- Four of these hold a drone's camera mount under its belly. Crews undo them by hand, so each has to be reached past the mount's other parts.
- Datum: the seat in the mount that the screw clamps is z = 0; up is toward the belly.
- Above the seat is a 4.5 mm hole. The M4 thread in the aircraft runs from z = 9.2 to 15.2. An O-ring of 3.5 mm bore at z = 6 keeps the screw captive.
- Below the seat is an 8.4 mm bore, down to z = -13.
- Fingers have room only below a plate whose underside is at z = -35. The camera's swing leaves a space 18 mm in diameter, down to z = -48.
- Load: 75 N of pull in a hard landing, and sideways knocks.
- Outdoor use; low mass matters.
- 240 a year.

The grip has to hang well below the thread, so this is a long screw: a 14 mm stem, threaded M4 to within 2 mm of the shoulder, a 41.5 mm shank and a knurled knob, 14 mm in diameter and 4 mm thick. The knob ends at z = -45.5, inside the free space.

The thread reaches 4.8 mm into its insert. A pull of 75 N on 8.8 mm² is only 9 MPa, so strength in tension doesn't decide the size. A knock on the knob is worse, as it would bend the thin thread. The shank is therefore 8 mm thick and runs in the 8.4 mm bore, which steadies it, and its shoulder does the clamping.

At this length steel would weigh about 23 g. Aluminium 7075-T6 weighs 8 g. It is turned from bar, with the thread cut first, while the bar is still stiff, and anodised.

The part in OpenSCAD (millimetres):

```openscad
// Thumb screw. z = 0 is the shoulder; the M4 thread points up, the knurled knob down.

$fn = 96;

THUMB_D = 8;
KNOB_D = 14;
KNOB_T = 4;
KNOB_Z = 204.5;
THUMB_SEAT_Z = 250;
THUMB_THREAD = 14;

THUMB_SHANK = THUMB_SEAT_Z - KNOB_Z - KNOB_T;

knob = -THUMB_SHANK;
r = THUMB_D / 2;

rotate_extrude()
    polygon([
        [0, THUMB_THREAD],
        [1.5, THUMB_THREAD],
        [2, THUMB_THREAD - 0.5],
        [2, 0],
        [r - 0.3, 0],
        [r, -0.3],
        [r, knob + 1.5],
        [KNOB_D / 2 - 0.5, knob],
        [KNOB_D / 2, knob - 0.5],
        [KNOB_D / 2, knob - KNOB_T + 0.5],
        [KNOB_D / 2 - 0.5, knob - KNOB_T],
        [0, knob - KNOB_T]
    ]);
```
